Two posts at the front of a robot's welded aluminium body frame carry the nose and the sensors above it. You're designing the post; one design serves both sides.

Heights are from the deck it is welded to. A 25 mm square rail meets its rear face between 87 and 112 mm. A cross tube joins it at the top, and the nose's shelf lies on both at 530 mm. The side panel lies flat against the post's outer face, and is held by two M5 screws on the post's centre line at 217 and 467 mm. The cargo box is 27.5 mm behind that line.

Nose and sensors weigh about 7 kg. In a 3 g jolt, each post takes 103 N fore and aft at about 600 mm height. Rain can reach it. 60 a year.

A straight post with welded neighbours is best cut from stock tube. I take 25 x 25 x 3 in 6063-T6, the same width as the rail, so the faces come flush and the welds are simple. It is sawn to 530 mm.

The bending is worst just above the rail: 103 N x 488 mm = 50 N m. With a section modulus of 1,695 mm³ that is 30 MPa, which leaves room for the softening beside a weld.

The 3 mm wall would hold under four turns of an M5 thread, too few for a panel that comes off for service. The outer wall therefore gets two 7 mm holes for blind rivet nuts. They are drilled after welding, when the frame has finished pulling. Only one face has them, so the post turns round to serve the other side.

Rain can creep in under the shelf at the post's open top, and the deck closes its foot. Without a drain, water could stand over 200 mm deep, up to the lower rivet nut, and might split the tube when it freezes. So a 6 mm hole goes through one wall, centred 8 mm above the deck: it leaves at most 5 mm of water, and clears the weld at the foot. It faces forward on one side of the robot and back on the other. Either will do, so the post can still turn round. This hole is drilled before welding, because the deck then leaves no room for the drill.

The hole weakens a wall that bends, but not too far. Even if the rail held nothing, 103 N x 592 mm = 61 N m on the 1,410 mm³ left there would make 43 MPa, and 6063-T6 keeps a yield strength of about 65 MPa beside a weld.

The model, in CadQuery:

```python
"""Upright."""

import cadquery as cq

RIVET_HOLE = {5: 7, 6: 9}
SKIN = 2
TUBE = 30
UPPER_Z = 370
MOUNT_H = 15
DECK_Z = UPPER_Z + TUBE / 2 + MOUNT_H
DECK_T = 3
DECK_TOP = DECK_Z + DECK_T
NOSE_Z = 935
FRAME, FRAME_WALL, FRAME_R = 25, 3, 2
UPRIGHT_L = NOSE_Z - SKIN - DECK_TOP
UPRIGHT_SCREW_Z = (620, 870)
UPRIGHT_DRAIN_D, UPRIGHT_DRAIN_Z = 6, 8  # height above the deck; drilled before welding


def box_tube(size, wall, r, length):
    bore = cq.Workplane("XY").rect(size - 2 * wall, size - 2 * wall).extrude(length)
    return cq.Workplane("XY").rect(size, size).extrude(length).edges("|Z").fillet(r).cut(bore)


screw_holes = (
    cq.Workplane("YZ", origin=(FRAME / 2, 0, 0))
    .pushPoints([(0, z - DECK_TOP) for z in UPRIGHT_SCREW_Z])
    .circle(RIVET_HOLE[5] / 2)
    .extrude(-FRAME_WALL)
)
drain = (
    cq.Workplane("XZ", origin=(0, -FRAME / 2, 0))
    .center(0, UPRIGHT_DRAIN_Z)
    .circle(UPRIGHT_DRAIN_D / 2)
    .extrude(-FRAME_WALL)
)

upright = box_tube(FRAME, FRAME_WALL, FRAME_R, UPRIGHT_L).cut(screw_holes).cut(drain)

result = upright
```
